Covering the outside of a toy horse's thigh, this cheek keeps three moving links in place while the thigh swings 34 degrees. The datum is the 3.6 mm pivot post, top arm upright, x to the tail, z outward from the middle of the leg links. The inner cheek meets it at z 1.15 and offers a six-sided peg for a 1.8 mm hole at (9, -0.3), reaching to z 4.0. At (0, 11.8) the inner cheek's 3.6 mm journal ends at z 2.9. It carries a driving link 1.5 mm thick, up to z 2.75, that comes in from the front and swings. A headed pin with a six-sided shank, 1.94 mm across its corners for a press in a 1.8 mm hole and 2.9 mm long, enters that journal from outside and needs at least 1.5 mm of grip. Another pin's 5.2 mm head sits over the pivot at z 4.25. Forces are about 1 N, and the run is 100,000 a year.

The cheek's outer face is set by its two pins. At z 4.1 it leaves 0.15 mm under the pivot pin's head, and the top pin still reaches 2.9 - 1.2 = 1.7 mm into the journal.

Over the driving link the inside is cut away to z 2.9, which gives the link 0.15 mm of play and leaves a 1.2 mm wall. The pocket runs out through the front and top edges, so the link can swing and the mould needs no slide.

Elsewhere the plate keeps its full 2.95 mm. That thickness gives the peg a long hold at (9, -0.3), where the two cheeks are pressed together.

The pivot bore is 3.8 mm, for free running on the post. The top hole is 2.0 mm, loose by 0.06 mm on the corners of the pin's shank, so the pin grips only the journal and its head clamps the cheek. It is one ABS moulding with a rounded outer edge, as children will handle it.

CAD program (build123d, mm):

```python
"""Thigh outer left."""

import cmath
import math
from build123d import *

WALL = 1.2
PLAY = 0.2  # an eye is this much over its journal
END_PLAY = 0.15
JOURNAL = 3.6
PEG_HOLE = 1.8
FORE, HIND = -1, 1
TOP_ARM = {FORE: 10.3, HIND: 11.8}
SIDE_ARM = {FORE: 8.4, HIND: 9}
ARM_ANGLE = 92
LEG_LINK_T = 2
UPPER_LINK_T = 1.5
LOWER_LINK_T = 1.8
LOWER_HUB_T = 2.6
LEG_GAP = LEG_LINK_T / 2 + END_PLAY
LEG_HALF = LEG_GAP + WALL
CRANK_FACE = 13.1  # the collar of the crank pin
UPPER_Z = {FORE: CRANK_FACE + END_PLAY + UPPER_LINK_T / 2, HIND: CRANK_FACE + 2 * END_PLAY + 1.5 * UPPER_LINK_T}
LOWER_Z = {HIND: UPPER_Z[HIND] + (UPPER_LINK_T + LOWER_LINK_T) / 2 + END_PLAY}
LOWER_Z[FORE] = LOWER_Z[HIND] + LOWER_LINK_T + END_PLAY
LEG_Z = {FORE: CRANK_FACE - LEG_HALF, HIND: LOWER_Z[HIND] - LOWER_HUB_T / 2 - END_PLAY - LEG_HALF}
THIGH_GAP = UPPER_Z[HIND] + UPPER_LINK_T / 2 + END_PLAY - LEG_Z[HIND]
THIGH = [(-2.5, 12), (-1.6, 9.6), (0, 7.4), (0, 4.8), (-2, 2.5), (-3, 0), (-2, -2.3), (0.6, -3), (3.4, -2.2), (6.2, -2), (8.8, -2.7), (11, -1.6), (11.2, 1.4), (9.4, 5.8), (6.5, 10), (3.2, 13.2), (0.6, 14.4), (-1.6, 13.9)]
LEG_EDGE = 0.7


def polar(radius, angle):
    return cmath.rect(radius, math.radians(angle))


def xy(point):
    return (point.real, point.imag) if isinstance(point, complex) else tuple(point)


def normals(points, closed):
    """Unit vectors to the left of a run of points."""
    run = [complex(*xy(p)[:2]) for p in points]
    ways = [1 / (b - a).conjugate() for a, b in zip(run, run[1:] + run[:closed])]
    pairs = zip([ways[-1 if closed else 0]] + ways, ways + ways[-1:] * (not closed))
    return [1j * (a + b) / abs(a + b) for a, b in pairs]


def spans(points, inset=0, z=0, slope=(0, 0)):
    """Control points of each span of a smooth anticlockwise outline, set in by inset, on a plane through z."""
    inward = normals(points, True)
    knots = [(complex(*xy(p)) + inset * n, -1j * n) for p, n in zip(points, inward)]
    lift = lambda p: Vector(p.real, p.imag, z + slope[0] * p.real + slope[1] * p.imag)
    return [[lift(p) for p in (a, a + u * abs(b - a) * 0.34, b - v * abs(b - a) * 0.34, b)] for (a, u), (b, v) in zip(knots, knots[1:] + knots[:1])]


def cap(outline):
    return Face(Wire([Edge.make_bezier(*span) for span in outline]))


def wall_through(*outlines):
    return [Face.make_bezier_surface(list(net)) for net in zip(*outlines)]


def pillow(points, height, edge, wall=0, slope=(0, 0), lean=0.07):
    """A drafted solid on an outline, rounding over into its top; wall gives the room inside it."""
    edge -= 0.7 * wall
    profile = ((0, 0), (lean, 0.8), (lean + 0.05 * edge, 0.97), (edge, 1))
    outlines = [spans(points, wall + inset, rise * (height - wall), [rise * v for v in slope]) for inset, rise in profile]
    return Solid(Shell([cap(outlines[0]), *wall_through(*outlines), cap(outlines[-1])]))


def prism(face, z0, z1):
    return Solid.extrude(face.moved(Pos(0, 0, z0)), (0, 0, z1 - z0))


def turned(at, *steps):
    """A round feature along z through (diameter, z) steps."""
    outline = [(0, 0, steps[0][1]), *((d / 2, 0, z) for d, z in steps), (0, 0, steps[-1][1])]
    return Solid.revolve(Face(Wire.make_polygon(outline)), 360, Axis.Z).moved(Pos(*xy(at)))


def mouth(d, z0, z1, lead=0.15):
    """Steps of a hole that opens at z0 with a lead-in."""
    return (d + 2 * lead, z0), (d, z0 + math.copysign(lead, z1 - z0)), (d, z1)


def cut(*tools):
    add(list(tools), mode=Mode.SUBTRACT)


def side_arm(end):
    return polar(SIDE_ARM[end], 90 - end * ARM_ANGLE)


def top_arm(end):
    return polar(TOP_ARM[end], 90)


def upper_link_room():
    """Where the upper link swings in the thigh."""
    return prism(Face(Wire.make_polygon([(-5, 3.4), (1, 3.4), (3.4, 9), (3.4, 16), (-5, 16)])), LEG_GAP - 1, THIGH_GAP)


def peg_hole(at, top):
    return turned(at, *mouth(PEG_HOLE, LEG_GAP, top, 0.1))


def bore(at, d):
    return turned(at, (d, -12), (d, 12))


with BuildPart() as plate:
    add(pillow(THIGH, THIGH_GAP + WALL - LEG_GAP, LEG_EDGE).moved(Pos(0, 0, LEG_GAP)))
    cut(upper_link_room(), bore((0, 0), JOURNAL + PLAY), peg_hole(side_arm(HIND), THIGH_GAP + WALL), bore(top_arm(HIND), PEG_HOLE + PLAY))

result = plate.part
```
